Needed: the piece that holds a robot joint's bearing and gear stack in its housing and carries the output seal. All positions run from the housing's front face, positive into the housing.

1. Housing: Ø45 outside, M42 × 0.75 internal thread from 0 to 5 mm.
2. Bearing: its stationary outer ring is Ø36, with the face to be pressed at -1.0. Clamp it with 3.5 kN.
3. A gear case nose of Ø38.6 surrounds the bearing from -0.9 inward and widens to a Ø40 shoulder at 4.9. Neither may be touched.
4. Seal: Ø30 outside, 1.5 wide, running on a Ø23 shaft.
5. The output hub is already in place when this piece is tightened. It stands in front, from -3.1 outward, and reaches up to Ø40.7.
6. A cover ring of Ø43.9 bore is pressed on afterwards.
7. Splashes reach it.
8. 800 a year.

The hub blocks the front, so the tightening tool has to pass over Ø40.7. That puts eight slots, 4 mm wide, in the outer rim with their floors at 20.5 mm radius, for a castellated socket. The clamp force takes about 22 N m, or 22,000 / (8 × 21.2) = 130 N on each slot.

The nut is turned and threaded from hollow bar in stainless 303, which stands splashes without a coating, then slotted on the mill.

A 1.6 mm lip holds the seal in a Ø30 bore, and its inner face presses the bearing's outer ring. Behind it a Ø38.8 bore clears the gear case nose by 0.1 mm all round. The thread is 3.3 mm long behind a relief of Ø40.9. That relief is the thinnest section: 3,500 N on 131 mm² gives 27 MPa.

The Ø44 rim carries the cover ring and stops 0.3 mm short of the housing, and the threaded end at 4.5 stops 0.4 mm short of the gear case's shoulder, so the nut tightens on the bearing alone.

CAD program (CadQuery, mm):

```python
"""Small ring nut. z runs into the housing, whose front face, the brief's zero, lies at z = -43."""

import cadquery as cq

WRIST_STEP = 77.2
EDGE = 0.3  # lead-in and edge break
RUN_GAP = 0.3  # beside band and ring nut, where the cartridge's tolerances add up
NUT_LIP, NUT_THREAD, NUT_RELIEF = 1.6, 4.5, 1.5
NUT_SLOTS, NUT_SLOT, NUT_SLOT_ROUND = 8, 4, 1.05  # for a castellated socket that passes over the hub: 130 N a flank at 22 N m

d, front, stub = 45, -43, 31.2
roller_id, nose = 20, 38.6

thread = d - 3
seam = stub - WRIST_STEP  # where the next link begins
roller_z = seam + 2
nut_face = roller_z - NUT_LIP
nut_od, nut_root = d - 1, thread - 1.1
seal_od = roller_id + 10

flange, root, end = front - RUN_GAP, nut_root / 2, front + NUT_THREAD
seal_r, nut_r, thread_r, nose_r = seal_od / 2, nut_od / 2, thread / 2, nose / 2 + 0.1

ring_nut_section = [
    (seal_r, nut_face),
    (nut_r - EDGE, nut_face),
    (nut_r, nut_face + EDGE),
    (nut_r, flange),
    (root, flange),
    (root, flange + NUT_RELIEF),
    (thread_r, flange + NUT_RELIEF),
    (thread_r, end - 0.5),
    (thread_r - 0.5, end),
    (nose_r + EDGE, end),
    (nose_r, end - EDGE),
    (nose_r, roller_z),
    (seal_r + EDGE, roller_z),
    (seal_r, roller_z - EDGE),
]

nut_slots = (
    cq.Workplane("XY", origin=(0, 0, nut_face))
    .polarArray(nut_root / 2 + 0.05 + NUT_SLOT / 2, 0, 360, NUT_SLOTS)
    .rect(NUT_SLOT, NUT_SLOT)
    .extrude(front - nut_face)
    .edges("|Z")
    .fillet(NUT_SLOT_ROUND)
)

nut = (
    cq.Workplane("XZ")
    .polyline(ring_nut_section)
    .close()
    .revolve(360, (0, 0, 0), (0, 1, 0))
    .cut(nut_slots)
)

result = nut
```
